Where a traditional cabinet's case stands on its wider base, a step runs round the foot of the case. This piece covers it on the left side.

- The case's side is flat, 480 mm from front to back: first the 14 mm edge of the solid cherry front frame, its grain upright, then veneered plywood. Its outer face stands 24 mm in from the outer faces of the base's corner blocks, and 18 mm in from the top of the rail between them.
- The piece sits on the base's level top, against the case.
- At the front corner it meets a run along the case's front, which will be cut to whatever section is chosen here. At the back it ends level with the case, near a wall.
- It may rise 70 mm, to stay below the doors on the front run, and stand out 40 mm from the case.
- Expect knocks from vacuum cleaners, and humidity between 30 and 60%.
- It is stained red-brown. 60 a year.

A stepped moulding hides the joint and leads the eye from the wide base to the case. It is cherry, 53 mm high and 32 mm deep at the bottom, so it covers the 24 mm step and overhangs the base by 8 mm at the corner blocks and 14 mm at the rail between them.

From the top the section only ever steps outward: small rounds, a cove of 8 mm radius, then a plain 15 mm band at the foot, where the knocks come. With no undercut, the router reaches all of it from outside, and the cove takes any ball cutter of smaller radius. The two square inner corners need a square-ended cutter.

The front end is mitred at 45 degrees, so the profile turns the corner without showing end grain. That makes the piece 480 mm long at the case and 512 mm at its outer edge. The back end is sawn square.

The grain runs lengthwise. Neither it nor the plywood moves much in that direction, and the front frame's 14 mm edge is too narrow to matter, so the piece can be glued along its full length.

The part in OpenSCAD (millimetres):

```openscad
/*
Left base return.

It lies along x with its front end at +X. Its back, against the case, is at y = 0.
Its top is at z = 0, so the base's top lies at z = -53.
*/

$fn = 96;

DEPTH = 480;
BASE_MOULD = [["land", 3], ["round", 4], ["wall", 4], ["land", 2], ["round", 3], ["wall", 4], ["cove", 8], ["round", 5],
              ["wall", 7], ["land", 4], ["round", 3], ["wall", 15]];
eps = 1;

// How far the first n steps of a moulding stand out, and their height.
function moulding_size(steps, n) =
    n == 0 ? [0, 0] :
    let (kind = steps[n - 1][0], size = steps[n - 1][1])
    moulding_size(steps, n - 1) + [kind == "wall" ? 0 : size, kind == "land" ? 0 : size];

// Points of one step that starts at p, without p itself.
function step_points(kind, size, p) =
    kind == "land" ? [p - [size, 0]] :
    kind == "wall" ? [p - [0, size]] :
    let (n = ceil($fn / 4))
    [for (i = [1 : n])
        let (a = 90 * i / n)
        kind == "cove"
            ? p + size * [cos(a) - 1, -sin(a)]
            : p + size * [-sin(a), cos(a) - 1]];

steps = BASE_MOULD;
length = DEPTH;

size = moulding_size(steps, len(steps));
out = size[0];
height = size[1];

// moulding profile, from the top of the back down the face
module profile() {
    polygon(concat(
        [[0, 0]],
        [for (i = [0 : len(steps) - 1])
            each step_points(steps[i][0], steps[i][1], -moulding_size(steps, i))],
        [[0, -height]]
    ));
}

module strip() {
    translate([-length / 2, 0, 0])
        rotate([90, 0, 90])
            linear_extrude(length + out + eps)
                profile();
}

// 45 degree mitre at the +X end, longest at the outer face
module mitre() {
    linear_extrude(4 * height, center = true)
        polygon([
            [length / 2 - out, out],
            [length / 2 + 2 * out, -2 * out],
            [length / 2 + 2 * out, out],
        ]);
}

difference() {
    strip();
    mitre();
}
```
